A collecting arm is pushed by a small cylinder, and this part joins the cylinder's rod to the arm. It turns on a 25 mm pin between two arm plates that are 80 mm apart.

Measured from the pin's axis and the middle of that gap: the rod is 25 mm in diameter, comes in square to the pin, 13 mm off the middle, and its end face is 18 mm from the axis. The bearings are stock bronze bushes, 25 mm bore, 28 mm outside and 25 mm long, two per joint.

The force is 12.6 kN in normal work and 16.3 kN when a stem kicks back. The arm must not tip on its pin under the offset push. It lives outdoors with bark and grit. Two per head, 200 a year.

The offset rod decides the form. A narrow eye in line with the rod would be free to slide along the pin, so the boss fills the gap: 79 mm long, with 0.5 mm free at each end. A bush sits near each end, their centres 53 mm apart. At 16.3 kN the nearer one takes 16.3 × 39.5 / 53 = 12.1 kN, or 19 MPa on its 25 × 25 mm.

It is turned from S355, which welds readily to the rod, with a 42 mm outside diameter and a 28 mm seat. That leaves a 7 mm wall.

A 26 mm spot face, 18 mm from the axis and 13 mm off the middle, gives the rod a flat to stand on and locates it for welding. It leaves 4 mm of wall over the seat at its thinnest. Welding there pulls the bore, so it is first turned to 27 mm, and the bush seats are bored in line to 28 mm afterwards.

The part in build123d (millimetres):

```python
"""End boss. z runs along the pin's axis from one end face, so the middle of the gap is at z = 39.5.

The rod comes in from +x and stands in the spot face.
"""

from collections import namedtuple
from build123d import *

Thread = namedtuple("Thread", "d pitch core")
G14 = Thread(13.16, 1.337, 11.8)
M16F = Thread(16, 1.5, 14.5)
X = (1, 0, 0)
LEAF_GAP = 40
END_BOSS_D = 42
END_BOSS_SEAT = 18
FORK_GAP = 13
Size = namedtuple("Size", "bore outer rod pin eye_r eye_w foot cap piston stub port boss way")
SMALL = Size(40, 50, 25, 25, 21, 25, 26, 6, 28, M16F, G14, 20, 8)
BUSH_OD = {20: 23, 25: 28, 35: 39, 40: 44}  # ISO 3547 wrapped bushes


def spin(profile, mode=Mode.ADD, at=Plane.XY):
    """A profile of (diameter, z), revolved."""
    points = [at.from_local_coords((d / 2, 0, z)) for d, z in profile]
    revolve(Face(Wire.make_polygon(points)), Axis(at.origin, at.z_dir), mode=mode)


def sleeve(outer, bore, length, edge=0.5):
    with BuildPart() as p:
        with BuildSketch():
            Circle(outer / 2)
            Circle(bore / 2, mode=Mode.SUBTRACT)
        extrude(amount=length)
        if edge:
            chamfer(p.edges().filter_by(GeomType.CIRCLE), edge)
    return p.part


END_BOSS_SPOT = LEAF_GAP - 0.5 + FORK_GAP

with BuildPart() as p:
    add(sleeve(END_BOSS_D, BUSH_OD[SMALL.pin], 2 * LEAF_GAP - 1))
    spin([(0, 0), (SMALL.rod + 1, 0), (SMALL.rod + 1, 5), (0, 5)], Mode.SUBTRACT, Plane((END_BOSS_SEAT, 0, END_BOSS_SPOT), z_dir=X))

result = p.part
```
